One leg of a sewer crawler's carriage encloses the gears between an input shaft and two wheels. Datum: midway between the wheel axles, (y rearward, z up); x outward from the crawler's middle. All mm.

- Gears, module 1.5, x 109 to 118: 24 teeth at (−30, 155); 56 at (0, 103); 39 at (±59.4, 63.6) and (±108.1, 31.2); 36 at (±155, 0).
- The 56- and 39-tooth gears turn on pins with a foot 25 round, from x 118.5 to 124.5.
- Wheel bearings: 32 × 9, from x 119.5.
- Steel sheets close the leg at x 108 and 126.
- An inboard housing carries the leg by M5 screws at (−56.5, 131), (−57.5, 144), (−50.5, 176), (−12.5, 178), (−1, 157).
- A sprung 4 mm pin locks the input shaft from above, at x 121.6. A 2.5 × 1 O-ring on the pin seals its bore.
- Grease inside, sewage outside, 5 m deep. 150 a year.

At 150 a year a casting tool is hard to justify, and rolled plate has no pores to leak, so I mill the housing from 6061-T6 plate, 18 mm thick.

The gear pocket opens inboard. It follows the gears with 1 mm round their tips and is 10.5 deep, which leaves a floor of 7.5. The five pins' feet sit 6 deep in blind seats, so 1.5 mm of metal stays between them and the water. Pocket and pin seats are cut in one set-up, which keeps those five gears' centres true.

The wheel bearings' seats are bored from outside, 6.5 deep. The rest of each bearing stands proud, for the part that holds the wheel's seal. A groove round the pocket takes a 1.5 mm O-ring under the inner sheet.

The M5 threads are 13.4 deep and end blind. From the top edge, a 4.02 mm bore guides the locking pin, with a wider mouth for its spring. A square edge at the foot of that mouth would cut the pin's O-ring, 4.5 mm across, on its way in. So the bore starts there with a lead-in cone, 4.7 mm wide at its mouth and at 20° to the axis, so 0.9 mm long.

The part in build123d (millimetres):

```python
"""Left leg housing.

Same origin as the brief, but other axes: x here is the brief's y (rearward), y its z (up) and z its x (outward).
So UP points outward here, and ASTERN points up.
"""

import math
from build123d import *

WHEELBASE = 310
AXLE_Y = -30
AXLE_RISE = 155
SIDES = (1, -1)
UP = (0, 0, 1)
DOWN = (0, 0, -1)
ASTERN = (0, 1, 0)
PITCH = {1.6: 0.35, 2: 0.4, 2.5: 0.45, 3: 0.5, 4: 0.7, 5: 0.8, 6: 1}
GROOVE = {1: (1.5, 0.75), 1.5: (2, 1.15)}
LEAD_IN = 0.4  # at the mouths of bearing, seal and pin seats
LEG_IN = 108
LEG_OUT = 126
LEG_FLOOR = 118.5
LEG_TOP = 189
KNOB_X = 117
LOCK_PIN_X = 121.6
LOCK_SCREW_Y = 8
LOCK_COLLAR = 1.5
LOCK_SPRING = (6, 0.6, 9)
LEG_MODULE = 1.5
PIN_FOOT_L = 6
PIN_SEAT_D = 24.96
PINION_TEETH, CENTRAL_TEETH, IDLER_TEETH, WHEEL_TEETH = 24, 56, 39, 36
APEX = (AXLE_Y, AXLE_RISE)
FEET = [(-WHEELBASE / 2, 0), (WHEELBASE / 2, 0)]
LEG_OUTLINE = [(-64, LEG_TOP, 22), (-66, 138, 40), (-82, 112, 40), (-103, 99, 7), (-105, 87, 10), (-146, 57, 30), (-163, 56, 7), (-168, 44, 10),
               (-193, 27, 25), (-207, 3, 8), (-198, -9, 10), (-184, -37, 30), (-150, -37, 10), (-136, -39, 7), (-130, -25, 10), (-100, -7, 40),
               (-72, -3, 8), (-62, 7, 15), (0, 36, 70), (62, 7, 15), (72, -3, 8), (100, -8, 40), (128, -27, 10), (135, -39, 7), (150, -37, 10),
               (183, -37, 30), (194, -8, 10), (201, 4, 8), (187, 27, 25), (165, 42, 10), (160, 53, 7), (143, 52, 20), (102, 79, 12), (92, 95, 7),
               (76, 96, 15), (50, 113, 30), (35, 145, 30), (6, 154, 15), (3, LEG_TOP, 20)]
SHEET_SCREWS = [(-95, 95), (-157, 49), (-198, 3), (-140, -32), (-74, 4), (0, 35), (74, 4), (139, -32), (192, 4), (155, 46), (88, 88)]
LOBED_SCREWS = [(-8, 172), (-57, 137), (26, 115), (-23, 79)]
INPUT_SCREWS = [(-56.5, 131), (-57.5, 144), (-50.5, 176), (-12.5, 178), (-1, 157)]
APEX_DOWELS = [(-57, 155), (-4.5, 165)]  # through the leg, into the inboard housing and a cover on the outer side
SHEET_DOWELS = [(s * 189, 13) for s in SIDES]
TIGHT, FREE = -0.02, 0.02  # reamed holes for m6 dowels
SEAL_SCREW_R = 23.5


def polar(r, angle, about=(0, 0)):
    return about[0] + r * math.cos(math.radians(angle)), about[1] + r * math.sin(math.radians(angle))


def circle_of(r, count, first=0, about=(0, 0)):
    return [polar(r, first + k * 360 / count, about) for k in range(count)]


def gear_row(foot):
    """Centres of the two idlers between the central gear and a wheel gear."""
    whole = CENTRAL_TEETH + 4 * IDLER_TEETH + WHEEL_TEETH
    shares = [(CENTRAL_TEETH + k * IDLER_TEETH) / whole for k in (1, 3)]
    return [(foot[0] * f, CENTRAL[1] * (1 - f)) for f in shares]


CENTRAL = polar(LEG_MODULE * (PINION_TEETH + CENTRAL_TEETH) / 2, -60, APEX)
LEG_IDLERS = [centre for foot in FEET for centre in gear_row(foot)]


def outline(*points):
    """A face through corners (u, v). A third number rounds the corner, or chamfers it if negative."""
    area = sum(p[0] * q[1] - p[1] * q[0] for p, q in zip(points, points[1:] + points[:1]))
    points = points if area > 0 else points[::-1]
    corners = []
    for before, here, after in zip(points[-1:] + points[:-1], points, points[1:] + points[:1]):
        at, size = Vector(here[:2]), here[2] if len(here) > 2 else 0
        back, on = (Vector(before[:2]) - at).normalized(), (Vector(after[:2]) - at).normalized()
        half = math.radians(back.get_angle(on)) / 2
        leg = size / math.tan(half) if size > 0 else -size
        crown = at + (back + on).normalized() * (size / math.sin(half) - size) if size > 0 else None
        corners.append((at + back * leg, crown, at + on * leg))
    edges = []
    for (start, crown, end), following in zip(corners, corners[1:] + corners[:1]):
        if (end - start).length > 1e-6:
            edges.append(Edge.make_line(start, end) if crown is None else Edge.make_three_point_arc(start, crown, end))
        if (following[0] - end).length > 1e-6:
            edges.append(Edge.make_line(end, following[0]))
    return Face(Wire(edges))


def half_section(*points):
    """The section of a turned piece, through corners (diameter, z)."""
    return Plane.XZ * outline(*((p[0] / 2, *p[1:]) for p in points))


def level(z):
    return Plane.XY.offset(z)


def facing(point, way):
    return Plane(origin=point, z_dir=way).location


def at_level(z, points):
    return [(u, v, z) for u, v in points]


def cloud(circles, blend):
    """Overlapping circles (diameter, centre), with their cusps rounded."""
    with BuildSketch(mode=Mode.PRIVATE) as shape:
        for d, centre in circles:
            with Locations(centre):
                Circle(d / 2)
        on_rim = lambda v: sum(abs(math.dist((v.X, v.Y), centre) - d / 2) < 1e-4 for d, centre in circles)
        fillet([v for v in shape.vertices() if on_rim(v) > 1], blend)
    return shape.sketch.face()


def groove_along(line):
    """The groove for a 1.5 mm O-ring along the rim of a face."""
    half = GROOVE[1.5][0] / 2
    inner, outer = sorted((line.outer_wire().offset_2d(s * half) for s in SIDES), key=lambda wire: wire.length)
    return Face(outer, [inner])


def cutter(*points):
    return Solid.revolve(half_section(*points), 360, Axis.Z)


def plain(d, depth):
    return cutter((0, 0), (d, 0), (d, -depth), (0, -depth))


def seat_bore(d, depth, lead=LEAD_IN):
    return cutter((0, 0), (d + 2 * lead, 0), (d, -lead), (d, -depth), (0, -depth))


def tapped(m, depth):
    """A blind thread, with its tap drill going two pitches deeper."""
    core, floor = m - PITCH[m], -depth - 2 * PITCH[m]
    return cutter((0, 0), (m, 0), (m, -depth), (core, -depth), (core, floor), (0, floor - core / 2 * math.tan(math.radians(20))))


def holes(hole, way, points):
    """Cuts a hole into the piece at each point of a face that looks along way."""
    add([hole.moved(facing(point, way)) for point in points], mode=Mode.SUBTRACT)


def handed(side):
    """Leaves the left piece as it is, and mirrors the right one."""
    if side < 0:
        mirror(about=Plane.YZ, mode=Mode.REPLACE)


def leg_pocket(wider=0, blend=4):
    gears = [(PINION_TEETH, APEX), (CENTRAL_TEETH, CENTRAL), *((IDLER_TEETH, c) for c in LEG_IDLERS), *((WHEEL_TEETH, c) for c in FEET)]
    return cloud([(LEG_MODULE * (teeth + 2) + 2 + wider, centre) for teeth, centre in gears], blend)


def leg_seal_line():
    return leg_pocket(4, 7)


def seal_housing_screws():
    return [p for foot in FEET for p in circle_of(SEAL_SCREW_R, 3, 90, foot)]


side = 1

with BuildPart() as leg:
    thick = LEG_OUT - LEG_IN
    extrude(level(LEG_IN) * outline(*LEG_OUTLINE), thick)
    extrude(level(LEG_IN) * leg_pocket(), LEG_FLOOR - LEG_IN, UP, mode=Mode.SUBTRACT)
    extrude(level(LEG_IN) * groove_along(leg_seal_line()), GROOVE[1.5][1], UP, mode=Mode.SUBTRACT)
    holes(seat_bore(32, LEG_OUT - LEG_FLOOR - 1), UP, at_level(LEG_OUT, FEET))  # 6002 bearings
    holes(plain(28, thick), UP, at_level(LEG_OUT, FEET))
    holes(plain(15, thick), UP, [(*APEX, LEG_OUT)])
    holes(seat_bore(PIN_SEAT_D, PIN_FOOT_L), DOWN, at_level(LEG_FLOOR, [CENTRAL, *LEG_IDLERS]))
    holes(plain(3 + TIGHT, thick), UP, at_level(LEG_OUT, APEX_DOWELS))
    holes(seat_bore(4 + TIGHT, 8.5), DOWN, at_level(LEG_IN, SHEET_DOWELS))
    holes(plain(4, thick), UP, at_level(LEG_OUT, SHEET_SCREWS))
    holes(tapped(5, 13.4), DOWN, at_level(LEG_IN, INPUT_SCREWS))
    holes(tapped(3, 5.3), UP, at_level(LEG_OUT, LOBED_SCREWS + seal_housing_screws()))
    holes(tapped(4, 8), ASTERN, [(AXLE_Y + s * LOCK_SCREW_Y, LEG_TOP, KNOB_X) for s in SIDES])
    # The lock pin and its spring: below the spring, a 20 degree cone leads the pin's O-ring into the bore
    floor, end = -LOCK_COLLAR - LOCK_SPRING[2], AXLE_RISE - LEG_TOP
    holes(cutter((0, 0), (6.5, 0), (6.5, floor), (4.7, floor), (4 + FREE, floor - 0.93), (4 + FREE, end), (0, end)), ASTERN, [(AXLE_Y, LEG_TOP, LOCK_PIN_X)])
    handed(side)

result = leg.part
```
